A 103 g lithium battery, 30 × 30 × 60 mm, stands on end in a plastic pocket of a robot that tumbles down slopes. It mustn't rattle, and it must be free to swell to 33 mm across its stacked cells.

Measured from the middle of the pocket's floor, the walls stand at ±18 mm in the swelling direction and ±16 mm in the other. A rib holds the battery's top at 63 mm, so 3 mm is left under it and on each swelling side. The battery is pushed in from above, past this part, and comes out again for replacement. 36 a year.

One soft piece can fill all three gaps if it is a U, with a leg on each swelling side and a foot below. I cut it flat from 10 mm foam sheet, so the outline costs nothing extra and there is nothing to fold.

Legs and foot are 4 mm thick in gaps of 3 mm, squeezed by a quarter. That holds the battery against the rib and still gives way. If the cells swell to 33 mm, 1.5 mm is left on each side, which soft foam can take.

The U is 36 mm wide, to suit the pocket. Its legs reach 44 mm up, most of the battery's height, and thin to 2 mm at their tips so that the battery slides in without dragging them down. It is glued to the pocket, so it stays behind when the battery is drawn out.

CAD program (CadQuery, mm):

```python
"""Pack cushion. A U of foam, drawn as cut: the pack squeezes its legs and its foot by a quarter.
It lies flat here: Y points up in the pocket, and the middle of the pocket's floor is at (0, 0, 5)"""

import cadquery as cq

POCKET_T = 36
CUSHION_T, CUSHION_W, CUSHION_L = 4, 10, 44
CUSHION_LEG = [(POCKET_T / 2, 0), (POCKET_T / 2, CUSHION_L), (POCKET_T / 2 - CUSHION_T / 2, CUSHION_L), (POCKET_T / 2 - CUSHION_T, CUSHION_L - CUSHION_T),
               (POCKET_T / 2 - CUSHION_T, CUSHION_T)]
CUSHION_OUTLINE = CUSHION_LEG + [(-x, y) for x, y in reversed(CUSHION_LEG)]

result = cq.Workplane("XY").polyline(CUSHION_OUTLINE).close().extrude(CUSHION_W)
```
